- A sprung steering arm can swing free and must be caught softly at the end of its travel. This part holds the rubber buffer that catches it.
- Datum: the underside of the 10 mm steel deck, which carries the part.
- Buffer: 40 mm across and 40 long, with an M8 stud 10 mm long. Its axis is level, 25 mm below the deck, and square to the arm's side at the end of its swing.
- The arm may press the buffer down by 20 mm.
- Load: an estimated 55 J a blow, so about 2 x 55 / 0.020 = 5.5 kN along the buffer's axis.
- Indoors; 200 a year.

The blow pushes 25 mm below the deck, so this is a short bracket loaded in bending at its weld. A flat plate square to the buffer does the job without a bend.

At the deck it is 70 mm wide and 12 thick. The root then sees 5,500 x 25 / (70 x 12² / 6) = 82 MPa, well under what S235 bears. Rubber stiffens as it is squeezed, so the real peak may be higher, and the margin is there for that.

Below, the plate narrows to 44 mm, which still backs the whole 40 mm buffer. The 12 mm also takes the stud's full 10 mm of thread, so no nut is needed. The lower corners are rounded to 8 mm. It is laser-cut, tapped M8, welded under the deck and powder coated with it.

The part in FreeCAD (millimetres):

```python
"""Buffer lug. It hangs under the deck, parallel to the steering arm's side at the end of its swing.
The origin is on the buffer's axis, in the face that the buffer seats on; y points up, and the deck's underside is at y = 25."""

import FreeCAD as App
import Part
from FreeCAD import Vector

DECK_Z = 262
YOKE_Z = 212
YOKE_T = 10
TUBE = 30
ARM_Z = YOKE_Z + YOKE_T + TUBE / 2
BUFFER_LUG, BUFFER_LUG_T = (70, 44), 12  # its width at the deck and at its lower edge, and its thickness

root, toe = (width / 2 for width in BUFFER_LUG)
corners = [(-root, DECK_Z - ARM_Z), (-toe, -toe), (toe, -toe), (root, DECK_Z - ARM_Z)]
outline = Part.makePolygon([Vector(x, y, 0) for x, y in corners + corners[:1]])
lug = Part.Face(outline).extrude(Vector(0, 0, -BUFFER_LUG_T))

# the two lower corners, through the thickness
toe_edges = [e for e in lug.Edges
             if abs(e.CenterOfMass.z + BUFFER_LUG_T / 2) < 1e-3 and e.CenterOfMass.y < 0]
lug = lug.makeFillet(8, toe_edges)
lug = lug.cut(Part.makeCylinder(8 / 2, BUFFER_LUG_T + 2, Vector(0, 0, -BUFFER_LUG_T - 1)))

result = lug
Part.show(result)
```
